When no logger's lead is in use, the port through a −30 °C freezer's rear wall has to be closed against moist room air. The port's plastic bore is 52.5 mm long and narrows from 26.4 mm at its outer face to 25.4 mm at the chamber; a flat flange of 50 mm diameter surrounds the mouth, and the building's wall may be 47 mm behind it. A user should be able to pull the closure out by hand, with about 40 N, and push it back many times. Annual quantity: 2,000.

A closure that seals in a tapered plastic bore and comes out by hand should be soft. EPDM stays elastic at −30 °C, and compression moulding suits a small round piece with undercuts, as the rubber flexes out of the mould.

Only one bead seals. It is 26.8 mm in diameter and sits 8 to 10 mm inside the mouth, where the bore measures 26.2 mm, so it is squeezed by 0.6 mm. The rest of the shank clears the bore, which keeps the pull low; 40 N is an estimate to be tested. The tip narrows to 23.4 mm to find the hole.

The plug is hollow from outside, with a closed 3 mm end. Behind the bead the wall is 2.6 mm thick and can give way.

A 29.4 mm shoulder stops on the flange. Beyond it a 39.4 mm rim overhangs by 5 mm, with 8 mm beneath it for fingertips. The plug stands out 12 mm, well within the 47 mm.

The part in build123d (millimetres):

```python
"""Port plug."""

from build123d import *

LAP = 20  # the shank's reach into the port
SLEEVE_BORE = 25.4


def turned(*profile):
    """A round body about z, from (diameter, z) corners."""
    with BuildSketch(Plane.XZ) as section:
        Polygon([(d / 2, z) for d, z in profile], align=None)
    revolve(section.sketch, Axis.Z)


with BuildPart() as plug:
    d = SLEEVE_BORE
    turned((0, -LAP), (d - 2, -LAP), (d, -12), (d + 1.4, -10), (d + 1.4, -8), (d + 0.4, -7), (d + 0.6, 0),
           (d + 4, 0), (d + 4, 8), (d + 14, 9), (d + 14, 12), (d - 2, 12), (d - 4.5, 3 - LAP), (0, 3 - LAP))

result = plug.part
```
